Design the upright shaft that drives the tool flange's ring gear from a bevel wheel in the wrist.

Heights are from the underside of the ring gear's teeth. The ring gear has 96 teeth of module 0.8, with a profile shift of −0.5, and reaches up to 12.2 mm. Its axis is 45.2 mm away, and the ratio is 96:17. A needle bearing without inner ring, for a 12 mm shaft, sits from 14.5 to 26.5. An 8 × 19 × 6 mm ball bearing sits from 57.5 to 63.5. The bevel wheel rests on that and ends at 77.3. Its bore is 8 mm with a flat, 7 mm across, and it has an M3 set screw. Its 24 teeth of module 1 have their middle at 76.7, 10.1 mm from the axis.

The shaft goes in from below. Nothing may pass the wheel's upper end, where its mate turns.

Peak torque is 4.3 N m, speed 1,200 rpm, in grease. Yearly 400.

Small teeth and a needle track on one shaft both need a hard skin, so it is case-hardening steel 16MnCr5. It is turned, its flat is milled, the teeth are hobbed, teeth and track are hardened, and both journals are ground.

The ratio sets 17 teeth, and the ring's shift asks for +0.5 here. That makes the root 12.4 mm. Without the shift it would be 11.6 mm, and the hob would cut into the 12 mm journal. As it is, the hob runs out above the journal, and the shaft passes up through the needle bearing.

The teeth are 13.5 mm long and cover the whole ring gear. Their lower ends are chamfered to slide into mesh.

The journal ends in a shoulder under the ball bearing. Above it the shaft is 8 mm, with a flat 1 mm deep for the bevel wheel. Peak torque gives about 16 × 4,300 / (π × 8³) = 43 MPa in the full round, and somewhat more where the flat begins. Bending adds more: the bevel teeth push sideways with 4,300 / 10.1 = 425 N, 16 mm above the middle of the ball bearing, which gives 32 × 425 × 16 / (π × 8³) = 135 MPa. Together that is √(135² + 3 × 43²) = 154 MPa. As the shaft turns, this bending reverses with every turn, so fatigue sets the limit, not yield. Even 2.5 times as much in the notches, 385 MPa, is below the 450 MPa or so of reversed bending that the core bears for good. The inner corner of the shoulder lies where the shaft is bent most. Left sharp, it could pass the 450 / 154 = 2.9 times at which the core begins to crack. So it has a radius of 0.2 mm, which keeps it to about 2.5 times and clears the bearing's 0.3 mm corner. The shaft is 76.5 mm long and ends just inside the wheel.

The model, in FreeCAD:

```python
"""Pinion shaft. z = 0 is where the axes of the bevel gears cross, 83.5 above the underside of the ring gear's teeth."""

import math
import FreeCAD as App
import Part
from FreeCAD import Vector

LEAD_IN = 0.5

J6_MODULE, J6_PINION_TEETH, J6_SHIFT = 0.8, 17, 0.5  # the pinion is shifted out and the ring in
J6_STEP = -84
PINION_UPPER = -26
PINION_BEARING_D = 19

NEEDLE_BEARING = (12, PINION_BEARING_D, 12)
FLAT_DEPTH = 1  # of the flat for the bevel wheel
BACKLASH = 0.06
RING_RELIEF = 0.5
SHOULDER_ROUND = 0.2  # in the inner corner under the ball bearing, where the shaft is bent most; the bearing's own corner is 0.3
PINION_FOOT, PINION_TOP, JOURNAL_D = J6_STEP + RING_RELIEF, -70, NEEDLE_BEARING[0] - 0.01
PINION_TIP = J6_MODULE * (J6_PINION_TEETH + 2 + 2 * J6_SHIFT)
SHAFT_D, SHAFT_END = 7.99, -7


def flank(module, teeth, radius, backlash=BACKLASH, shift=0.0):
    """Half the angle that an involute tooth of 20 degrees takes up at that radius."""
    base, involute = module * teeth / 2 * math.cos(math.radians(20)), lambda a: math.tan(a) - a
    return (math.pi / 2 + 2 * shift * math.tan(math.radians(20)) - backlash / module) / teeth + involute(math.radians(20)) - involute(math.acos(min(base / radius, 1)))


def spur_teeth(module, teeth, shift, z):
    """The outline of a spur gear with a tooth on +x; each flank is two arcs."""
    pitch, edges = module * teeth / 2, []
    root, tip = pitch + (shift - 1.25) * module, pitch + (shift + 1) * module
    foot = max(root, pitch * math.cos(math.radians(20)))
    radii = [foot + (tip - foot) * share for share in (0, 0.12, 0.35, 0.65, 1)]

    def point(r, side, k):
        angle = 2 * math.pi * k / teeth + side * flank(module, teeth, r, shift=shift)
        return Vector(r * math.cos(angle), r * math.sin(angle), z)

    for k in range(teeth):
        up = [point(r, -1, k) for r in radii]
        down = [point(r, 1, k) for r in reversed(radii)]
        if foot > root:
            edges.append(Part.makeLine(point(root, -1, k), up[0]))
        edges += [Part.Arc(*up[first:first + 3]).toShape() for first in (0, 2)]
        edges.append(Part.Arc(up[-1], point(tip, 0, k), down[0]).toShape())
        edges += [Part.Arc(*down[first:first + 3]).toShape() for first in (0, 2)]
        if foot > root:
            edges.append(Part.makeLine(down[-1], point(root, 1, k)))
        edges.append(Part.makeLine(point(root, 1, k), point(root, -1, k + 1)))
    return Part.Face(Part.Wire(edges))


def turned(wire):
    """The solid of a half section, revolved about z."""
    return Part.Face(wire).revolve(Vector(0, 0, 0), Vector(0, 0, 1), 360)


pinion = spur_teeth(J6_MODULE, J6_PINION_TEETH, J6_SHIFT, PINION_FOOT).extrude(Vector(0, 0, PINION_TOP - PINION_FOOT))

edge = 0.4  # the teeth are chamfered, to slide into mesh
tip = PINION_TIP / 2
pinion = pinion.cut(turned(Part.makePolygon([
    Vector(tip - edge, 0, PINION_FOOT),
    Vector(tip + edge, 0, PINION_FOOT),
    Vector(tip + edge, 0, PINION_FOOT + 2 * edge),
    Vector(tip - edge, 0, PINION_FOOT),
])))

journal_r, shaft_r = JOURNAL_D / 2, SHAFT_D / 2
round_start = Vector(shaft_r + SHOULDER_ROUND, 0, PINION_UPPER)
round_end = Vector(shaft_r, 0, PINION_UPPER + SHOULDER_ROUND)
reach = SHOULDER_ROUND * (1 - math.sqrt(0.5))
round_middle = Vector(shaft_r + reach, 0, PINION_UPPER + reach)
profile = Part.makePolygon([
    round_end,
    Vector(shaft_r, 0, SHAFT_END - LEAD_IN),
    Vector(shaft_r - LEAD_IN, 0, SHAFT_END),
    Vector(0, 0, SHAFT_END),
    Vector(0, 0, PINION_TOP),
    Vector(journal_r, 0, PINION_TOP),
    Vector(journal_r, 0, PINION_UPPER - LEAD_IN),
    Vector(journal_r - LEAD_IN, 0, PINION_UPPER),
    round_start,
])
shoulder = Part.Arc(round_start, round_middle, round_end).toShape()
journals = turned(Part.Wire(profile.Edges + [shoulder]))
shaft = pinion.fuse(journals).removeSplitter()

pinion_flat = Part.makeBox(FLAT_DEPTH + 0.2, 12, 16, Vector(4 - FLAT_DEPTH, -6, PINION_UPPER + 14 - 8))
shaft = shaft.cut(pinion_flat)

result = shaft
Part.show(result)
```
